When a spraying drone is packed, each folded arm is caught by a swivelling clip on the root of the next arm. The clip turns on a fixed 6 mm pin between two lugs 24.4 mm apart, sharing that space with a wave washer of 1.5 mm free height and 25 N/mm, and must hold a 40 mm carbon tube that lies level, at right angles to the pin, with its centre 60.6 mm from the pin's axis. If the craft is carried on its edge, the 1.5 kg arm tugs at the clip with about 20 N; the user presses the tube in and pulls it out by hand, outdoors and often with dirt about. 12,000 are needed each year.

A snap hold that works by hand calls for a springy plastic that also runs dry on a steel pin, so I mould the clip in acetal. The tube seat is an open ring of 40.5 mm bore with jaws 4 mm thick and 24 mm wide. The mouth narrows to about 36 mm, so a 40 mm tube spreads each jaw by 2 mm on its way in. I estimate the hold at 30 N at the tube against the 20 N asked; this is to be tested on first mouldings. Flared lips lead the tube in.

The pivot barrel is 12.5 mm across and 23.8 mm high, which leaves the washer 0.6 mm of the gap between the lugs. Squeezed by 0.9 mm, the washer presses with 22.5 N, and its friction keeps the clip where it is put. A flat web 4 mm thick joins barrel and ring.

The clip is moulded lying flat, with a slide for the pivot bore, which tapers from 6.5 to 6.05 mm.

The model, in CadQuery:

```python
"""Parking clip. Lies flat: its pivot is y, and the folded arm lies along z in its jaws, which spring 2 each, at 20 N/mm, to let it in."""

import math
import cadquery as cq


def sin(degrees):
    return math.sin(math.radians(degrees))


def cos(degrees):
    return math.cos(math.radians(degrees))


def tan(degrees):
    return math.tan(math.radians(degrees))


HINGE_R = 250
FOLD = 130
DRAFT = 1
TUBE_D = 40
PIN_Y = 34
LUG_IN = 12.2
JAW_T, JAW_SIDES = 4, (-8, 16)
CLIP_REACH = (HINGE_R - PIN_Y) * (sin(FOLD) + cos(FOLD)) + PIN_Y

CLIP_TOP = LUG_IN - 0.6

r = TUBE_D / 2 + 0.25
jaws = (
    cq.Workplane("XZ", origin=(-CLIP_REACH, 0, 0))
    .polyline([
        (radius + way_in * abs(z) * tan(0.6), z)
        for radius, way_in in ((r, 1), (r + JAW_T + 0.1, -1))
        for z in (JAW_SIDES[0], 0, JAW_SIDES[1])[::way_in]
    ])
    .close()
    .revolve(360, (0, 0, 0), (0, 1, 0))
)
mouth = (
    cq.Workplane("XY", origin=(-CLIP_REACH, 0, 0))
    .polyline([(2, 12.8), (-30, 27.8), (-30, -27.8), (2, -12.8)])
    .close()
    .extrude(JAW_SIDES[1], taper=-0.6)
)
web = (
    cq.Workplane("XY")
    .polyline([
        (x, side * y)
        for side in (1, -1)
        for x, y in [(-4, 7), (-16, 7), (20.5 - CLIP_REACH, 8), (22 - CLIP_REACH, 3)][::side]
    ])
    .close()
    .extrude(JAW_T / 2, taper=DRAFT)
)

length = LUG_IN + CLIP_TOP
pivot = cq.Workplane("XZ", origin=(0, CLIP_TOP, 0)).circle(12.5 / 2).extrude(length)
bore = cq.Solid.makeCone(
    6.05 / 2 + length * tan(0.55), 6.05 / 2, length,
    cq.Vector(0, CLIP_TOP, 0), cq.Vector(0, -1, 0),
)

clip = (
    jaws
    .cut(mouth)
    .cut(mouth.mirror("XY"))
    .union(web)
    .union(web.mirror("XY"))
    .union(pivot)
    .cut(cq.Workplane(obj=bore))
)

result = clip
```
